- Turns a high-voltage switch's shaft when a cubicle's rod pushes it.
- Welded round a 52 mm steel hub on the shaft. The face toward the switch, at the hub, is the datum for sideways sizes.
- Rod: 12 mm pin, 200 mm from the shaft axis, up to 575 N. The rod's end stands up to 20 mm inward of the lever at the pin.
- Along the rod's path, live metal begins 128 mm inward of the datum face. All earthed parts, the rod's end included, must keep 125 mm of air to it.
- Outward there is 50 mm of room.
- An earth lead with an M8 lug is screwed on 50 mm from the axis.
- Swings 89 degrees. 300 a year.

A straight lever would leave the rod's end only 108 mm from live metal. So the plate is cranked outward by 20 mm, and the rod's end keeps 128 mm.

The blank is laser-cut from 10 mm S235, which welds to the hub, and bent twice by 20 degrees with a 15 mm inside radius. The first bend is centred 80 mm from the axis, clear of the weld and of the earth screw.

The outline tapers from a 34 mm radius round the hub to 18 mm round the pin. At the M8 hole the plate is about 60 mm wide, and 575 N on a 150 mm arm gives 14 MPa of bending there.

The hub's eye is 52.3 mm, so the plate slips on for welding. The pin hole is 13 mm. The M8 thread is cut after welding.

CAD program (CadQuery, mm):

```python
"""Operating lever."""

import math
import cadquery as cq

lever_thick = 10
lever_root = 34
lever_tip = 18
lever_length = 200
lever_hole_d = 13  # for the rod's 12 mm pin
lever_knee, lever_offset, lever_slope, lever_bend = 80, 20, 20, 15  # cranked outward, so that the earthed operating rod stays clear of the end pole
hub_d = 52
bond_thread = 8
bond_radius = 50
weld_gap = 0.3


def polar(radius, angle, about=(0, 0)):
    return about[0] + radius * math.cos(math.radians(angle)), about[1] + radius * math.sin(math.radians(angle))


def tapered_arm(root, tip, length):
    """Two circles on the x axis and their tangents."""
    touch = math.degrees(math.acos((root - tip) / length))
    return (
        cq.Workplane("XY")
        .moveTo(*polar(root, touch))
        .threePointArc((-root, 0), polar(root, -touch))
        .lineTo(*polar(tip, -touch, (length, 0)))
        .threePointArc((length + tip, 0), polar(tip, touch, (length, 0)))
        .close()
    )


run, mitre = lever_offset / math.tan(math.radians(lever_slope)), lever_thick / 2 * math.tan(math.radians(lever_slope / 2))
inner, outer = [[(-hub_d, z), (lever_knee + x, z), (lever_knee + run + x, lever_offset + z), (lever_length + 2 * lever_tip, lever_offset + z)]
                for x, z in ((mitre, 0), (-mitre, lever_thick))]
plan = (
    tapered_arm(lever_root, lever_tip, lever_length)
    .moveTo(0, 0).circle((hub_d + weld_gap) / 2)
    .moveTo(bond_radius, 0).circle(bond_thread / 2)
    .moveTo(lever_length, 0).circle(lever_hole_d / 2)
    .extrude(2 * lever_offset, both=True)
)

lever = cq.Workplane("XZ").polyline(inner + outer[::-1]).close().extrude(hub_d, both=True)
for inside, outside in ((outer[1], inner[1]), (inner[2], outer[2])):
    for (x, z), radius in ((inside, lever_bend), (outside, lever_bend + lever_thick)):
        lever = lever.edges("|Y").edges(cq.selectors.NearestToPointSelector((x, 0, z))).fillet(radius)

result = lever.intersect(plan)
```
